- Carries a solid tyre on a motor hub. A robot has two; the yearly need is 100.
- Datum: the hub's flange face, z outward.
- Hub: flange 36 across; a pilot 13.95 across stands 4 mm out of it; four M3 threads on a 28 circle. The hub's body lies behind, at negative z.
- Tyre: bore 84, outside 100, 20 wide. It must sit from z = -17 to 3, to keep its load close to the gearbox, and is pushed on from the inner side and glued.
- Motor screw heads stand at z = -19, and the chassis opening ends at z = 11.
- Load: 45 N down, 27 N of pull, 1.8 N m at the motor's peak.
- Wet floors and cleaning agents.

The tyre has to sit over the hub, not outside it, so the wheel is a cup: a rim that reaches back round the hub, closed by a web at its outer end. It is turned from 6061 aluminium, with tyre seat, web face and bore cut in one chucking so that the tyre runs true.

The rim is 4 mm thick, 84 mm outside and 76 inside, which clears the 36 mm hub flange widely. It ends at z = -17, 2 mm short of the screw heads. A chamfer there starts the tyre, and an 88 mm flange at the outer end stops it; the glue keeps it from turning on the rim or sliding back.

The web is 5 mm thick. Its 14 mm bore centres on the pilot, and four screws take the torque: 1.8 N m at 14 mm radius is 32 N each. Six 14 mm holes in the web save 12 g.

CAD program (build123d, mm):

```python
"""Wheel. z = 0 is the rim's inner end and z points outward; the brief's datum, the hub's flange face, is at z = 17."""

import math
from build123d import *

M3_HOLE = 3.4
TYRE_W = 20
HUB_PILOT = (14, 4)
HUB_PCD = 28
CHAMFER = 0.5
RIM_D, RIM_INSIDE, RIM_FLANGE, WEB_T, WEB_HOLE, WEB_PCD = 84, 76, (88, 2), 5, 14, 55
RIM_W = TYRE_W + RIM_FLANGE[1]
WEB_Z = RIM_W - WEB_T


def polar(diameter, count, start=0):
    turns = [math.radians(start + 360 * k / count) for k in range(count)]
    return [(diameter / 2 * math.cos(t), diameter / 2 * math.sin(t)) for t in turns]


def bend(before, at, after, radius):
    """Where a radius begins, peaks and ends in a corner."""
    a, b = (before - at).normalized(), (after - at).normalized()
    half = math.radians(a.get_angle(b)) / 2
    reach = radius / math.tan(half)
    return at + a * reach, at + (a + b).normalized() * (radius / math.sin(half) - radius), at + b * reach


def outline(corners, plane=Plane.XY):
    """A face through corners (u, v) or (u, v, radius), drawn on a plane."""
    points = [Vector(*c[:2]) for c in corners]
    turns = [bend(points[k - 1], p, points[(k + 1) % len(points)], c[2]) if len(c) > 2 else (p,) for k, (p, c) in enumerate(zip(points, corners))]
    edges = []
    for this, following in zip(turns, turns[1:] + turns[:1]):
        if len(this) > 1:
            edges.append(Edge.make_three_point_arc(*this))
        edges.append(Edge.make_line(this[-1], following[0]))
    face = Face(Wire(edges))
    return plane * (face if face.normal_at().Z > 0 else -face)


def rod(diameter, start, end):
    return Solid.make_cylinder(diameter / 2, end - start, Plane.XY.offset(start))


def drill(places, *hole):
    """Takes a hole out of the piece being built at each place."""
    with Locations(*places):
        add(list(hole), mode=Mode.SUBTRACT)


HUB_HOLES = polar(HUB_PCD, 4, 45)

rim, inside, flange, bore, c = RIM_D / 2, RIM_INSIDE / 2, RIM_FLANGE[0] / 2, HUB_PILOT[0] / 2, CHAMFER
with BuildPart() as wheel:
    revolve(outline([(bore, RIM_W), (bore, WEB_Z + c), (bore + c, WEB_Z), (inside, WEB_Z), (inside, 0), (rim - 2 * c, 0), (rim, 2 * c),
                     (rim, TYRE_W), (flange, TYRE_W), (flange, RIM_W - c), (flange - c, RIM_W)], Plane.XZ))
    drill(HUB_HOLES, rod(M3_HOLE, WEB_Z, RIM_W))
    drill(polar(WEB_PCD, 6), rod(WEB_HOLE, WEB_Z, RIM_W))

result = wheel.part
```
